We need the lid that closes the battery pocket under a floor-cleaning robot; 60,000 a year. Datum: x forward, y left, z up from the floor, y = 0 on the centreline.

- The chassis recess runs from x 24.75 to 113.25 and y ±80.25, corners 5.25. It is 2.8 deep from the underside at z 10. A round caster well, 22.65 in radius about x 125, cuts into its front edge.
- At y ±75, openings 6.6 wide go up through the recess's roof from x 24.75 to 31. The chassis wall behind them forms a ledge, whose top is at z 15.4.
- At x 108.3, y ±28.5, bosses with 1.75 pilot holes for 2.2 screws end at z 14.2, in recesses 7.4 across.
- The battery pocket opens through the recess's roof from x 27.4 to 101.8 and y ±67.5. The pack in it, 74 × 133, must rest at z 13.1. Its weight and the foam above it press down with about 30 N.
- A rating label, 65 × 100, goes outside.

Nothing may hang below z 10. Owners open it rarely, with a screwdriver.

The cover has to carry 30 N, stay flush and open with few screws. I mould it in polycarbonate with 30% glass. It is over three times as stiff as PC-ABS, and tough enough for hooks that needn't bend.

The plate is 88 × 160, leaving a 0.25 seam. Its underside lies at z 10.4, which gives it room to sag. Three hooks at the rear, at y 0 and ±75, reach 1.55 over the chassis ledge, so only the front needs screws. They rest on the ledge at z 15.4. Their play of 0.15 lies above the plate's rim, which ends at z 12.65 under the recess's roof. A notch in the edge under each hook lets the mould form it without a slide, and the hooks' sides lean 3.2° where the mould halves shut.

The chassis has no opening for the middle hook yet, so I ask its designer for one at y 0, 6.6 wide. From x 24.75 forward it goes up through the recess's roof and the pocket's rear wall to z 17.5, and it leaves the ledge behind it at z 15.4. Above the ledge it must be free from x 22.8. The back of the wall over it moves from x 24.5 to 24.75, so the chassis's mould needs no slide there. The hook reaches 0.3 into the pocket, beside the foot of a round cell, and clears it by over 1.

At the screws the plate is thickened up to z 14.2 to meet the bosses. Heads sink into counterbores that end at z 12, and stay above z 10. Inside the pocket the plate rises to z 13.1, where the pack lies on it, and is 2.7 thick.

The label is glued to the underside, which lies far enough in to shelter it. Over the 84 span from hooks to screws, 30 × 84 / 8 = 315 N mm gives under 2 MPa across the full width, so strength doesn't set the thickness.

Stiffness sets the material and the number of hooks. With about 8000 MPa and 240 mm⁴ the plate sags 5 × 30 × 84³ / (384 × 8000 × 240) = 0.12 midway; in PC-ABS, with 2300 MPa, it would be 0.4. Held only by hooks 150 apart, the rear edge would sag 1 to 2 in PC-ABS, and still 0.3 to 0.6 with the glass. The middle hook halves that span, which leaves at most a sixteenth, 0.04. The load never lets up, and creep adds about half over the years: that makes 0.18 midway and 0.06 at the rear edge. Halfway from there to the screws, half of that edge's sag adds to the plate's own: 0.18 + 0.06 / 2 = 0.21. The underside then still lies 0.19 above z 10, enough for a label 0.1 thick. So the cover stays within 0.4 of flush, and nothing hangs below z 10.

CAD program (CadQuery, mm):

```python
"""Battery cover, in polycarbonate with 30% glass for stiffness."""

import cadquery as cq

SHUT = 3.2  # degrees; an edge along which the halves of a mould shut on each other leans so much
SIDES = (1, -1)  # left, right
SMALL_CLEAR = 2.5
R = 165
BELLY = 10  # underside of the chassis
COVER_X, COVER_Y, COVER_T = (25, 113), 80, 2.8  # COVER_T is the depth of the chassis's recess
INSET, PLAY = 0.4, 0.15  # room under the cover for its sag and the label, and over its rim for the hooks' play
REBATE = BELLY + COVER_T + 2.6
COVER_SCREWS, COVER_TABS = [(108.3, s * 28.5) for s in SIDES], (75, 0, -75)  # the middle hook keeps the rear edge from sagging
POCKET_X = (27.4, 101.8)
PACK_Z = BELLY + COVER_T + 0.3
CASTER_X = 125
CASTER_WELL = 20


def rect(x0, x1, y0, y1, z0, z1):
    return cq.Workplane("XY", origin=((x0 + x1) / 2, (y0 + y1) / 2, z0)).rect(x1 - x0, y1 - y0).extrude(z1 - z0)


def discs(d, at, z0, z1):
    return cq.Workplane("XY", origin=(0, 0, z0)).pushPoints(at).circle(d / 2).extrude(z1 - z0)


def hook_widths():
    """The sides of the battery cover's hooks lean, since the mould shuts along them"""
    return (
        cq.Workplane("XY", origin=(0, 0, BELLY - 1))
        .pushPoints([(COVER_X[0] + 0.5, y) for y in COVER_TABS])
        .rect(9, 6.4)
        .extrude(REBATE + 2 - (BELLY - 1), taper=SHUT)
    )


top = BELLY + COVER_T  # roof of the chassis's recess
cover = (
    rect(*COVER_X, -COVER_Y, COVER_Y, BELLY + INSET, top - PLAY)
    .edges("|Z")
    .fillet(5)
    .cut(discs(2 * (CASTER_WELL + 2.9), [(CASTER_X, 0)], BELLY, top))
)

hooks = (
    cq.Workplane("XZ")
    .polyline([
        (COVER_X[0] + 0.7, top - 0.5),
        (COVER_X[0] + 2.7, top - 0.5),
        (COVER_X[0] + 2.7, REBATE + 1.6),
        (COVER_X[0] - 1.8, REBATE + 1.6),
        (COVER_X[0] - 1.8, REBATE),
        (COVER_X[0] + 0.7, REBATE),
    ])
    .close()
    .extrude(R, both=True)
    .intersect(hook_widths())
)
notches = rect(0, COVER_X[0] + 0.7, -R, R, 0, top + 1).intersect(hook_widths())

result = (
    cover.union(hooks)
    .cut(notches)
    .union(discs(7, COVER_SCREWS, top - 1, top + 1.4))
    .union(rect(POCKET_X[0] + 3, POCKET_X[1] - 3, -64.5, 64.5, top - 0.5, PACK_Z))  # the battery lies on this
    .cut(discs(4.6, COVER_SCREWS, BELLY - 1, BELLY + 2))
    .cut(discs(SMALL_CLEAR, COVER_SCREWS, BELLY, 20))
)
```
